When our mower backs or drops onto the foot of a bank, the tail of its cutting deck touches the soil first. It must slide up, not dig in. I want a runner under the tail's edge.

The tail has three upright walls of 3 mm steel. The rear one is 378 mm wide over its outer corners. From each corner a wall runs forward and outward at 45 degrees for 361 mm. Their lower edges lie 88 mm below the deck's top. The side skirts further forward reach 104 mm, and the runner's underside should be level with them.

The knives sweep a circle that comes within 36 mm of the walls' inner faces. Lifting the tail takes about 300 N; allow 1 kN at any one point for knocks. One per machine, 400 a year, always in abrasive soil.

A 3 mm sheet edge cuts into turf, while a round bar slides over it from any direction. The walls end 16 mm above the skirts' level, so a 16 mm bar fills that height exactly.

It is one length of S235 round bar, about 1,065 mm, with two 45 degree bends of 24 mm radius on the centre line. A single bar has no joint at the corners, where the tail meets the bank first. Its centre line follows the middle of the walls, and it is welded to their edges, which also stiffens them. Carried along its length in this way, it hardly bends under 1 kN.

The legs are 345 mm long and end just short of the side walls' front ends. The bar stands 6.5 mm inside the walls, which leaves about 30 mm to the knives. The solid section gives plenty of metal to wear away.

CAD program (OpenSCAD, mm):

```openscad
// Skid. X forward, Y to the left, Z up; z = 0 is the bar's centre line, 96 mm below the deck's top.

$fn = 96;
eps = 0.01;

DECK_T = 3;
DECK_HALF = 444;
DECK_REAR = -563;
DECK_CORNER = 255;
// a round bar under the tail's walls
SKID_D = 16;
SKID_R = 24;
SKID_LEG = 345;

SKID_CORNER = [DECK_REAR + DECK_T / 2, DECK_HALF - DECK_CORNER - DECK_T / 2 * tan(22.5)];
SKID_TANGENT = SKID_R * tan(22.5);  // from the corner to either end of its bend

module bend() {
    translate([SKID_R, -SKID_TANGENT, 0])
        rotate([0, 0, 135])
            rotate_extrude(angle = 45)
                translate([SKID_R, 0])
                    circle(d = SKID_D);
}

module leg() {
    rotate([0, 0, 45])
        translate([SKID_TANGENT - eps, 0, 0])
            rotate([0, 90, 0])
                cylinder(d = SKID_D, h = SKID_LEG - SKID_TANGENT + eps);
}

union() {
    // the bar across the tail
    translate([SKID_CORNER[0], 0, 0])
        rotate([90, 0, 0])
            cylinder(d = SKID_D, h = 2 * (SKID_CORNER[1] - SKID_TANGENT + eps), center = true);

    for (side = [0, 1])
        mirror([0, side, 0])
            translate(SKID_CORNER) {
                bend();
                leg();
            }
}
```
